The backpack of a walking exoskeleton has a bent sheet frame, open at the rear, with two side walls. Something has to tie the walls together low down and give the outer pieces a place to screw to.

Datum: the middle between the walls, at the height of their upper screws, on the plane of their rear edges.
- Walls: 164 mm apart inside. M4 screws come through each at heights 0 and −11 mm, 6 mm in from the rear edge.
- Lifting handle: M6 at ±73 mm, height +9.
- Rear cover: M4 at ±44 mm, height +9.
- Lower panel: M4 at ±22 and ±66 mm, height −11.
- All three sit on the datum plane.
- Two twisted leads come down at ±13 mm, from 7 mm inside the plane at height +46, and pass in front.
- Depth available: 12 mm.
- The handle may be pulled with 600 N.

One per machine, 100 a year.

Twelve threads for four neighbours decide this part more than strength does. A flat bar of 6061, 164 mm long, 34 mm high and 10 mm thick, reaches all of them and lies flush with the walls' rear edges.

The handle's screws are only 9 mm from the walls. Even with the whole 600 N on one of them, the bar is bent with at most 600 × 9 = 5.4 N m, about 12 MPa through the M6 hole. The 10 mm is there for the threads: it lets the M6 threads run 10 mm deep, and leaves metal on both sides of the M4 holes in the ends.

The leads would rub on the top edge on their way to the front, so the middle of that edge is cut down by 13 mm over a width of 68 mm. The notch stops 10 mm short of the cover's screws. Outline, notch and rear threads are milled from one side; the ends take their two threads each afterwards.

The part in FreeCAD (millimetres):

```python
"""Lower cross bar. x runs along it, y to the rear and z up; the brief's datum lies at (0, 204, 268)."""

import FreeCAD as App
import Part
from FreeCAD import Vector

NY = Vector(0, -1, 0)
BOTH = (1, -1)
PITCH = {4: 0.7, 6: 1}
DRILL_POINT = 0.3  # height of a 118 degree point, in diameters
FRAME_X = 85
FRAME_Y = (150, 204)
FRAME_T = 3
INSIDE_X = FRAME_X - FRAME_T
BAR_Z, BAR_H, BAR_T, BAR_SCREWS = 268, 34, 10, (-11, 0)
PANEL_SCREWS = [(a * 58, 124) for a in BOTH] + [(x, 257) for x in (-66, -22, 22, 66)]
REAR_SCREWS = [(a * 44, z) for a in BOTH for z in (277, 436)]
GRIP_POSTS = [(a * 73, z) for a in BOTH for z in (277, 501)]


def pad(x0, x1, z0, z1, radius):
    """A block through the bar's thickness, with its corners rounded."""
    block = Part.makeBox(x1 - x0, BAR_T, z1 - z0, Vector(x0, FRAME_Y[1] - BAR_T, z0))
    return block.makeFillet(radius, [e for e in block.Edges if e.BoundBox.YLength > BAR_T / 2])


def tapped(at, way, size, depth, blind=True):
    """A tapped hole from its mouth along a way, at the thread's diameter."""
    hole = Part.makeCylinder(size / 2, depth, at, way)
    if not blind:
        return hole
    drill = size - PITCH[size]
    runout = 3 * PITCH[size]
    drilled = depth + runout
    return hole.multiFuse([
        Part.makeCylinder(drill / 2, runout, at + way * depth, way),
        Part.makeCone(drill / 2, 0, DRILL_POINT * drill, at + way * drilled, way),
    ])


def bar_ends(z):
    return [(FRAME_Y[1] - BAR_T / 2 - 1, z + up) for up in BAR_SCREWS]


def make_cross_bar(z):
    """Ties the frame's walls, and takes the handle, the cover and the panel. z is the height of its upper wall screws."""
    near = lambda points: [Vector(x, FRAME_Y[1], up) for x, up in points if abs(up - z) < 2 * BAR_H]
    low, high = z - BAR_H / 2, z + BAR_H / 2
    bar = pad(-INSIDE_X, INSIDE_X, low, high, 1)
    bar = bar.cut(pad(-34, 34, z + 4, high + 10, 6.5))
    holes = [tapped(p, NY, 6, BAR_T, False) for p in near(GRIP_POSTS)]
    holes += [tapped(p, NY, 4, BAR_T, False) for p in near(PANEL_SCREWS + REAR_SCREWS)]
    holes += [tapped(Vector(a * INSIDE_X, *p), Vector(-a, 0, 0), 4, 6.5) for a in BOTH for p in bar_ends(z)]
    return bar.cut(holes)


result = make_cross_bar(BAR_Z)
Part.show(result)
```
